A robot's twin-lens camera looks out through its forehead, and we want one dark, tidy cover over the holes there.

Datum is the middle of the flat that carries the cover. The flat is about 87 x 27 mm. The wall behind it has 15 mm holes at 15 mm left and right for the lenses, and upright slits of 4 x 16 mm at 28 mm left and right for two lights. The lens barrels are 12 mm across and come through at 18° to the flat's normal, tilted downward. Their rims end up to 1.8 mm proud of the flat. The glass, 5 mm wide, lies 2 mm behind the rims and sees 80° across and 64° up and down. Neither picture nor light may pass through any material, and a cloth should not rub on the lenses.

It must come off again for service. Disinfectant wipes, no load. 200 a year.

The cover hides the wall and guards the lenses, but must leave them a free view. So it is an opaque black plate with openings.

Thickness comes from the lens rims: they stand up to 1.8 mm proud, so a 2 mm plate keeps them just below its face, out of the cloth's way. That leaves only 0.2 mm, and acrylic sheet can be thinner than its nominal size by as much or more, so use sheet that measures at least 1.9 mm. At 18° a 12 mm barrel needs 12 / cos 18° = 12.6 mm of height, and its centre shifts a little on the way through. The 15 mm holes cover both and match those in the wall. The view spreads as well: its lower edge leaves at 18 + 32 = 50° to the normal. From the middle of the glass, 3.9 mm behind the plate's face, the picture's lower corners pass 6.1 mm from the hole's middle, inside its 7.5 mm radius. Rays through the edge of the glass pass up to 9.5 mm out, and the plate stops those. So take a picture through a first plate: if its lower corners are dark, bevel the front of both lens holes at 45°, out to 19 mm across, before the rest are made. Two 4 x 16 mm slits let the lights out.

The outline is 82 x 25 mm, inside the flat on all sides, so the double-sided tape that holds it has full support and still peels off. Its ends are curved and the corners rounded, so no sharp point starts to lift.

Black acrylic cuts cleanly by laser, with a smooth edge, and needs no paint. The disinfectant in use should be tried on it, as some alcohols craze acrylic.

CAD program (CadQuery, mm):

```python
"""Camera window."""

import cadquery as cq

SIDES = (-1, 1)


def pairs(*places):
    """Each place and its mirror image across the middle."""
    return [(s * x, y) for x, y in places for s in SIDES]


LENS_AT, LENS_HOLE, SLIT_AT, SLIT = pairs((15, 0)), 15, pairs((28, 0)), (4, 16)
WINDOW = (82, 25, 2)

width, height, thickness = WINDOW

outline = (
    cq.Workplane("XY")
    .rect(width, height)
    .extrude(thickness)
    .intersect(cq.Workplane("XY").slot2D(width, 1.4 * height).extrude(thickness))
    .edges("|Z")
    .fillet(3)
)

lenses = cq.Workplane("XY").pushPoints(LENS_AT).circle(LENS_HOLE / 2).extrude(thickness)
slits = cq.Workplane("XY").pushPoints(SLIT_AT).slot2D(SLIT[1], SLIT[0], 90).extrude(thickness)

result = outline.cut(lenses).cut(slits)
```
